Two brackets on the rear wall of a parts washer's tub hold the lower pin of the lid's folding stay, and this is the one on the stay's left. The pin is 5 mm thick and lies 32 mm in front of the wall; the stay's link on it is 18.5 mm wide and needs 0.5 mm of play on this side, and everything to the right belongs to the link and the other bracket. The wall is 1.2 mm steel, flat from 15 mm above the pin to 90 mm below it; closing the lid pushes the pin down along the wall with 250 N, shared by both brackets, in splashing detergent, and 20,000 of this hand are needed a year.

The bracket itself is lightly loaded; the thin wall behind it is the weak point. Half of 250 N at 32 mm from the wall is a moment of 4,000 N mm, which tries to peel the top of the bracket off and press its lower end in.

So the foot is large: 88 mm high and 50 mm wide. It reaches 14 mm above the pin, close to where the flat wall ends, and 74 mm below, where the wall has room and is pressed. It turns to the left only, because the link fills the other side.

The cheek stands square to the foot and tapers from its full height at the wall to about 32 mm at the pin, so it works as a gusset in the direction of the push. The 5.4 mm hole gives the pin free entry.

It is 2 mm DC01 steel, pierced and bent in a progressive die, spot welded to the wall and powder coated with the tub.

The model, in build123d:

```python
"""Left stay bracket: the right one mirrored, so that x runs up the wall. The pin lies along the y axis."""

from build123d import *

PLATE = 2
PIN_HOLE = 5.4
EYE = 7.5
CHEEK_REACH = 32
CHEEK_UP = 14
CHEEK_DOWN = 74
CHEEK_FOOT = 50


def strip(points, t):
    """Section of bent sheet. One face follows the points (u, v, inside radius); the metal lies on its left."""
    at = [Vector(p[:2]) for p in points]
    left = [Vector(0, 0, 1).cross(b - a).normalized() for a, b in zip(at, at[1:])]
    far = [p + (m + n) * t / (1 + m.dot(n)) for p, m, n in zip(at, left[:1] + left, left + left[-1:])]
    with BuildSketch() as section:
        Polygon(*at, *far[::-1], align=None)
        for n in range(1, len(at) - 1):
            inner, outer = (far, at) if left[n - 1].cross(left[n]).Z > 0 else (at, far)
            fillet(section.vertices().sort_by_distance(inner[n])[0], points[n][2])
            fillet(section.vertices().sort_by_distance(outer[n])[0], points[n][2] + t)
    return section.sketch


def profile(points, t, length):
    """A length of bent sheet along x."""
    with BuildPart() as bar:
        with BuildSketch(Plane.YZ):
            add(strip(points, t))
        extrude(amount=length / 2, both=True)
    return bar.part


def gusset(before, after, reach):
    with BuildSketch() as cheek:
        Polygon((-before, -reach), (after, -reach), (after, 4 * PLATE - reach), (EYE, EYE), (-EYE, EYE), (-before, 4 * PLATE - reach), align=None)
        fillet(cheek.vertices().group_by(Axis.Y)[-1], EYE)
    return cheek.sketch


def make_stay_bracket():
    """The right cheek, with x down the wall. Its wide foot spreads the stay's moment over the thin sheet."""
    with BuildPart() as bracket:
        with Locations(((CHEEK_DOWN - CHEEK_UP) / 2, 0)):
            add(profile([(0, 2 * EYE), (0, -CHEEK_REACH, PLATE), (CHEEK_FOOT, -CHEEK_REACH)], PLATE, CHEEK_UP + CHEEK_DOWN))
        fillet(bracket.edges().filter_by(Axis.Z).group_by(Axis.Y)[-1], EYE)
        with BuildSketch(Plane.XZ):
            add(gusset(CHEEK_UP, CHEEK_DOWN, CHEEK_REACH))
            Circle(PIN_HOLE / 2, mode=Mode.SUBTRACT)
        extrude(amount=CHEEK_FOOT, both=True, mode=Mode.INTERSECT)
    return bracket.part


result = make_stay_bracket().mirror(Plane.YZ)
```
